As a robot digit's root turns, this link folds the segment beyond it. All five digits use the same one: 1,500 a year.

Datum: the fixed pivot, z toward the moving one, 41.98 mm away. Both pivots are clamped sleeves, 3.96 mm in diameter and 2.15 mm long. The moving pivot's middle plane lies 5.6 mm further inward than the fixed one's.

In between, the link crosses outside the digit's side plate, then has to drop into that plate's own plane. In a closed fist the plate's round end, radius 2.5 mm, has its centre 4.45 mm to the +y side of the line between the pivots, 7.8 mm before the moving one.

The link is pushed, not pulled, when the digit grips: about 30 N held, and 85 N for a moment if the servo stalls. The pivots must stay parallel and free of play.

The sleeves call for 2 mm plate with 0.15 mm of end play. The link is laser-cut from S355MC steel, cranked 5.6 mm in the brake, and its eyes are reamed to 4 mm afterwards in one jig, because bending would leave them out of parallel. Zinc plating comes last, 5 µm thick: the bores are then 3.99 mm, still free on the sleeves. This steel is hot-rolled and can come more than 0.15 mm too thick, which would clamp the eyes. The sheet is therefore picked with a micrometer, at 1.95 to 2.05 mm, which leaves at least 0.09 mm of end play after plating. One sheet makes a year's links.

A straight strap 3.6 mm wide would pass the side plate's end with only 4.45 - 1.8 - 2.5 = 0.15 mm. I give it a knee to the -y side, 13.5 mm before the moving pivot, which opens that gap to over 2 mm. The crank lies between 18.5 and 7 mm before the same pivot.

The eyes are 6 mm across, with 1 mm of metal beside the bore, and are the weakest section. If both sleeves share the crank's moment, 85 N gives 85 × 2.8 / 1.33 mm³ = 179 MPa in bending. With 85 / 4 mm² = 21 MPa of direct pressure, that makes 200 MPa. The held grip gives about a third of it. In 5052 aluminium, a full stall would pass the yield of about 190 by 5% and could bend the eyes. The link can't count on the servo to ease off in time, as the 85 N is there for a moment first. Hence the steel: its yield of 355 MPa is 1.8 times the 200 MPa in the eyes. The link weighs 2.7 g in it, against 0.9 g in aluminium.

The model, in FreeCAD:

```python
"""L-link, in S355MC steel, zinc-plated. The origin is on the fixed pivot's axis, in the digit's middle plane; x points outward, and the fixed eye is centred on x = 7.675."""

import math
import FreeCAD as App
import Part
from FreeCAD import Vector

T, BEND_R = 2, 2
ROOT_L = 40
ANCHOR = (10, 125)
HEEL = (9, -135)
PIVOT_D = 4
END_PLAY = 0.15
SLEEVE_L = T + END_PLAY
EYE_R = 3
SUPPORT_W = 6
KNUCKLE_X = (SLEEVE_L + T) / 2
SHOULDER_L = 3.6
LINK_X = SUPPORT_W / 2 + SHOULDER_L + SLEEVE_L / 2
LINK_W, LINK_KNEE, LINK_BENDS = 3.6, (-4.8, 13.5), (18.5, 7)  # knee and bends, measured down from the moving pivot


def polar(radius, angle):
    return Vector(radius * math.sin(math.radians(angle)), radius * math.cos(math.radians(angle)), 0)


def link_length(segment, anchor, heel):
    return (polar(segment, 0) + polar(*heel) - polar(*anchor)).Length


LINK_L = link_length(ROOT_L, ANCHOR, HEEL)


def rounded_face(corners):
    """Face in XY through (point, radius) corners; radius 0 leaves a corner sharp."""
    points = [p for p, _ in corners]
    arcs, ends = [], []
    for k, (p, radius) in enumerate(corners):
        if not radius:
            arcs.append(None)
            ends.append((p, p))
            continue
        d = (p - points[k - 1]).normalize()
        e = (points[(k + 1) % len(points)] - p).normalize()
        half = d.getAngle(e) / 2
        setback = radius * math.tan(half)
        start, end = p - d * setback, p + e * setback
        middle = p + (e - d).normalize() * (radius / math.cos(half) - radius)
        arcs.append(Part.Arc(start, middle, end).toShape())
        ends.append((start, end))
    edges = []
    for k, arc in enumerate(arcs):
        if arc:
            edges.append(arc)
        edges.append(Part.LineSegment(ends[k][1], ends[(k + 1) % len(ends)][0]).toShape())
    return Part.Face(Part.Wire(edges))


def bent_section(points, t=T, r=BEND_R):
    """Section of a bent sheet through the corners of its mid-line: r inside and r + t outside each bend."""
    points = [Vector(x, y, 0) for x, y in points]
    runs = [(b - a).normalize() for a, b in zip(points, points[1:])]
    normals = [Vector(-d.y, d.x, 0) for d in runs]
    mitres = [normals[0], *[(m + n) * (1 / (1 + m.dot(n))) for m, n in zip(normals, normals[1:])], normals[-1]]
    sides = {}
    for s in (1, -1):
        radii = [0, *[r if s * d.cross(e).z > 0 else r + t for d, e in zip(runs, runs[1:])], 0]
        sides[s] = [(p + m * (s * t / 2), radius) for p, m, radius in zip(points, mitres, radii)]
    return rounded_face(sides[-1] + sides[1][::-1])


def link_plate(points, thickness):
    """A cranked strap with an eye at each end."""
    strap = bent_section(points, LINK_W, 2 * LINK_W).extrude(Vector(0, 0, thickness))
    centres = [Vector(x, y, 0) for x, y in (points[0], points[-1])]
    plate = strap.multiFuse([Part.makeCylinder(EYE_R, thickness, c) for c in centres]).removeSplitter()
    for c in centres:
        plate = plate.cut(Part.makeCylinder(PIVOT_D / 2, thickness + 2, c - Vector(0, 0, 1)))
    return plate


lower, upper = (LINK_L - drop for drop in LINK_BENDS)
link = link_plate([(0, 0), (LINK_KNEE[0], LINK_L - LINK_KNEE[1]), (0, LINK_L)], LINK_X + T)
link.Placement = App.Placement(Vector(0, 0, 0), App.Rotation(Vector(1, 1, 1), 120))  # drawn in XY, stood up in YZ

sheet = bent_section([(LINK_X, -2 * EYE_R), (LINK_X, lower), (KNUCKLE_X, upper), (KNUCKLE_X, LINK_L + 2 * EYE_R)])
sheet.Placement = App.Placement(Vector(0, LINK_L, 0), App.Rotation(Vector(1, 0, 0), 90))
link = link.common(sheet.extrude(Vector(0, -2 * LINK_L, 0)))

result = link
Part.show(result)
```
